- Purpose: carries a solar rail over the tiles and sets its height on the upright of a roof hook.
- Datum: x up the roof, z from the rafter, mid setting.
- Upright: top at z = 120. Its down-roof side is a vee hollow with a floor 14 mm wide at x = −95 and flanks at 35 degrees.
- Locking screw: M8 at z = 95.5, fixed in the upright, head on the down-roof side over a washer 15 mm across. This part slides 18 mm past it.
- Rail: underside at z = 144, centred on x = −7, adjustable 9 mm along x. An M8 screw comes up from below.
- Round that screw: a spring 9.5 mm across and 1.6 mm high when solid, under a nut that comes within 0.5 mm of the rail's underside.
- Load: 400 N up or down at the rail, or 400 N of snow plumb on a 45 degree roof: 283 N down along z and 283 N down the roof.
- Mass: about 0.25 kg. Outdoors.
- Yearly number: 100,000.

A leg on the upright and a seat under the rail make an L. It is pressed from 6 mm stainless 304.

The leg repeats the upright's vee, so it nests in the hollow and bears on the flanks, which keep it from twisting. Its slot is 8.5 mm wide with 18 mm between centres. The vee carries on round the bend, then fades into a flat seat 30 mm wide from x = −22 to 8.

The seat's slot has 9 mm between centres. Round it a recess 10 mm wide and 1.8 mm deep takes the spring: 1.8 + 0.5 = 2.3 mm of room for 1.6 mm of solid wire.

With the rail at the uphill end, 400 N acts 98 mm from the leg: 39 N m. On about 130 mm³ at the slot this is 300 MPa, over the annealed yield of about 230. The corners will yield a little. I accept that for the mass, subject to a load test. Plumb snow on the 45 degree roof bends the leg less, at most 283 × 98 mm = 28 N m, as its push down the roof works against the rest.

The part in build123d (millimetres):

```python
"""Bracket."""

from math import cos, radians, sin
from build123d import *

CLEAR_D = 8.5
BRACKET_TRAVEL = 18
RAIL_TRAVEL = 9
STRIP_W, STRIP_T, SEAT_CLIP, VEE_CLIP = 30, 6, 5, 6.5
VEE_FLAT, VEE_ANGLE, VEE_R, VEE_FLANK = 14, 35, 3, 6  # the hollow is wide enough to seat the washer
UPRIGHT_X = -89
UPPER_SCREW_Z = 95.5
SEAT_Z, SEAT_FROM, SEAT_END, RAIL_X = 144, -22, 8, -7
BRACKET_END_Z, BRACKET_R = 75, 7
RECESS_W, RECESS_DEPTH = 10, 1.8  # round the seat's slot; the spring sinks into it when a rail is clamped
VEE_DEPTH = VEE_R * (1 - cos(radians(VEE_ANGLE))) + VEE_FLANK * sin(radians(VEE_ANGLE))
BRACKET_X = UPRIGHT_X - STRIP_T / cos(radians(VEE_ANGLE))  # the two vees bear on their flanks
VEE = [(VEE_FLAT / 2, 0), (radians(VEE_ANGLE) * (VEE_R + STRIP_T / 2), VEE_ANGLE), (VEE_FLANK / 2, 0), (VEE_FLANK / 2, 0)]
FLAT = [(length * STRIP_W / 2 / sum(run[0] for run in VEE), 0) for length, _ in VEE]


def strip_section(runs, thickness=STRIP_T):
    """A symmetric section of one thickness, with its crown on the origin and facing +Y."""
    here, edges = Pos(-runs[0][0], -thickness / 2), []
    for length, turn in [(2 * runs[0][0], 0), *runs[1:]]:
        radius = length / radians(turn) if turn else 0
        half = Pos(0, -radius) * Rot(0, 0, -turn / 2) * Pos(0, radius) if turn else Pos(length / 2, 0)
        for side in (thickness / 2, -thickness / 2):
            a, b, c = ((place * Pos(0, side)).position for place in (here, here * half, here * half * half))
            edges.append(Edge.make_three_point_arc(a, b, c) if turn else Edge.make_line(a, c))
        here = here * half * half
    edges.append(Edge.make_line(edges[-1] @ 1, edges[-2] @ 1))
    return Face(Wire(edges + [edge.mirror(Plane.YZ) for edge in edges[2:]]))


def across(point, heading=(0, 0, 1)):
    """The plane of a section at a point of its crown line."""
    return Plane(point, x_dir=(0, -1, 0), z_dir=heading)


def vee_corners(x, z):
    """The two corners that are clipped off a vee's end."""
    with BuildSketch(Plane.YZ.offset(x)) as corners:  # cut square to the crown
        with Locations((0, z)), GridLocations(strip_section(VEE).bounding_box().size.X, 0, 2, 1):
            RegularPolygon(VEE_CLIP, 4)
    return corners.sketch


def bracket_line(ends=0):
    """The crown line of the bracket: leg, bend, and level on to the seat's end."""
    crown = SEAT_Z - VEE_DEPTH - STRIP_T
    with BuildLine(Plane.XZ) as line:
        FilletPolyline((BRACKET_X, BRACKET_END_Z - ends), (BRACKET_X, crown), (SEAT_END + ends, crown), radius=BRACKET_R)
    return line.wire().order_edges()


def bracket_form(ends=0, section=strip_section):
    leg, bend, _ = bracket_line(ends)
    vee = section(VEE)
    seat = across((SEAT_FROM, 0, SEAT_Z - STRIP_T), (1, 0, 0)) * section(FLAT)
    with BuildPart() as form:
        for edge in (leg, bend):
            sweep(across(edge @ 0, edge % 0) * vee, edge)
        loft([across(bend @ 1, bend % 1) * vee, seat], ruled=True)  # the vee fades into the rail seat
        extrude(seat, amount=SEAT_END + ends - SEAT_FROM, dir=(1, 0, 0))
    return form.part


def rail_slot():
    """The slot in the seat, with the spring's recess round it."""
    with BuildPart() as slot:
        for width, depth in ((CLEAR_D, STRIP_T), (RECESS_W, RECESS_DEPTH)):
            with BuildSketch(Plane.XY.offset(SEAT_Z)), Locations((RAIL_X, 0)):
                SlotCenterToCenter(RAIL_TRAVEL, width)
            extrude(amount=-depth)
    return slot.part


with BuildPart() as bracket:
    add(bracket_form())
    chamfer(bracket.edges().filter_by(Axis.Z).group_by(Axis.X)[-1], SEAT_CLIP)
    extrude(vee_corners(BRACKET_X, BRACKET_END_Z), amount=-2 * STRIP_T, mode=Mode.SUBTRACT)
    with BuildSketch(Plane.YZ.offset(BRACKET_X)), Locations((0, UPPER_SCREW_Z)):  # levelling slot
        SlotCenterToCenter(BRACKET_TRAVEL, CLEAR_D, rotation=90)
    extrude(amount=-STRIP_T, mode=Mode.SUBTRACT)
    add(rail_slot(), mode=Mode.SUBTRACT)

result = bracket.part
```
